This part closes a hydraulic vane rotator from below and carries everything that hangs on its shaft. Depths are down from the joint face with the stator.

- Thrust bearing 51114: 95 mm outside, 18 mm high, its lower face at 22 mm. Load 58 kN.
- Shim above the bearing: 95.94 mm across, turning with the shaft, its top level with the joint face. The gap round it must seal.
- Shaft: 70 mm, with side load on a bush 70 × 75 × 15. It needs a pressure seal 70 × 80 × 9 with an acetal back-up ring.
- A V-ring on the shaft runs against a face at 53 mm. A turning hub starts at 61 mm.
- Stator: 56 mm high, with eight evenly spaced 11 mm holes and two 8 mm dowels on a 150 mm circle. The dowels are opposite each other, each midway between two holes. M10 × 110 screws enter from below and must reach 20 mm into the cover above it.
- O-ring 125 × 2.5 in the joint; oil at 20 MPa inside.
- A 34 mm socket passes 107 mm from the axis.
- 400 a year.

Bearing, shim, bush and seal all share one axis, so I turn the cover from C45 bar with their seats stepped down one bore. It is 59 mm high and stops 2 mm above the turning hub.

The outside is 176 mm, which lets the socket pass. Below 45 mm it narrows to 120 mm, so the screw heads are reached from beneath. Their seats lie 34 mm under the joint: 34 + 56 + 20 makes the 110 mm screw.

The bearing sits in a 95 mm bore on a solid ledge. The shim's seat is 96 mm, which leaves 0.03 mm all round to hold back oil. That seat and the joint face are ground in one holding, so they are square to each other.

Below the bush, a groove of 80 × 9 mm takes the pressure seal. The land beside it is 70.5 mm, close to the shaft, and the seal's back-up ring closes the gap that is left, so that the seal isn't pressed out. A recess of 86 mm shelters the V-ring.

The O-ring's groove opens upward, so the ring stays put during assembly.

CAD program (CadQuery, mm):

```python
"""Bottom cover, as it stands in the rotator: z points up, and the joint face with the stator lies at z = 121."""

from math import cos, radians, sin, tan
import cadquery as cq

BODY_D = 176
BODY_FOOT = 76
STATOR_AT = 121
STACK_PCD, STACK_SCREWS, STACK_CLOCK, STACK_SEAT, STACK_HOLE, STACK_BORE = 150, 8, 22.5, 87, 11, 17
DOWEL_D = 8
DOWEL_DEPTH = 9
SHAFT_D = 70
BEARING_D, BEARING_H = 95, 18                                                   # 51114
SHIM_T = 4
SHIM_SEAT = 96
BEARING_AT = STATOR_AT - SHIM_T - BEARING_H
SHAFT_BUSH_D = 75
SHAFT_BUSH_AT = 83
V_RING_TOP = 68
SHAFT_SEAL, SEAL_LAND = (80, 71, 9), SHAFT_D + 0.5                              # the case has no drain and stands at up to 20 MPa; the seal's back-up ring closes this gap
BOTTOM_OUTSIDE = [(112, 62), (120, 66), (120, BODY_FOOT), (BODY_D - 4, BODY_FOOT), (BODY_D, BODY_FOOT + 2), (BODY_D, STATOR_AT - 1), (BODY_D - 2, STATOR_AT)]
BOTTOM_INSIDE = [(87, 62), (86, 62.5), (86, V_RING_TOP), (SEAL_LAND, V_RING_TOP), (SEAL_LAND, SHAFT_BUSH_AT), (SHAFT_BUSH_D, SHAFT_BUSH_AT), (SHAFT_BUSH_D, BEARING_AT - 0.5),
                 (SHAFT_BUSH_D + 1, BEARING_AT), (BEARING_D - 0.02, BEARING_AT), (BEARING_D - 0.02, BEARING_AT + 6), (SHIM_SEAT, BEARING_AT + 7),
                 (SHIM_SEAT, STATOR_AT - 0.3), (SHIM_SEAT + 0.6, STATOR_AT)]
STACK_GROOVE = (124.2, 130.8, 1.9)                                              # inside, outside, depth for 125 x 2.5; the groove looks up


def polar(radius, angle):
    return radius * cos(radians(angle)), radius * sin(radians(angle))


def turned(outside, inside):
    """A turned piece, between two outlines of (diameter, z)."""
    points = [(d / 2, z) for d, z in outside + inside[::-1]]
    return cq.Workplane("XZ").polyline(points).close().revolve(360, (0, 0, 0), (0, 1, 0))


def groove(size, open_to):
    """The room of a groove (diameter, z, width) that opens toward another diameter."""
    d, z, width = size
    return turned([(d, z), (d, z + width)], [(open_to, z), (open_to, z + width)])


def blind_hole(d, depth, point=140):
    """The room of a drilled hole below z = 0, with its point."""
    return turned([(0, -depth - d / 2 / tan(radians(point / 2))), (d, -depth), (d, 0)], [(0, 0)])


STACK_PLACES = [polar(STACK_PCD / 2, STACK_CLOCK + 360 / STACK_SCREWS * k) for k in range(STACK_SCREWS)]
DOWEL_PLACES = [polar(STACK_PCD / 2, angle) for angle in (0, 180)]


def stack_groove(face):
    inside, outside, depth = STACK_GROOVE
    return groove((inside, face - depth, depth), outside)


stack_holes = cq.Workplane("XY").pushPoints(STACK_PLACES).circle(STACK_HOLE / 2).extrude(STATOR_AT + 1)
stack_bores = cq.Workplane("XY").pushPoints(STACK_PLACES).circle(STACK_BORE / 2).extrude(STACK_SEAT)

cover = (
    turned(BOTTOM_OUTSIDE, BOTTOM_INSIDE)
    .cut(groove(SHAFT_SEAL, SHAFT_D))
    .cut(stack_groove(STATOR_AT))
    .cut(stack_holes)
    .cut(stack_bores)
)
for x, y in DOWEL_PLACES:
    cover = cover.cut(blind_hole(DOWEL_D, DOWEL_DEPTH).translate((x, y, STATOR_AT)))

result = cover
```
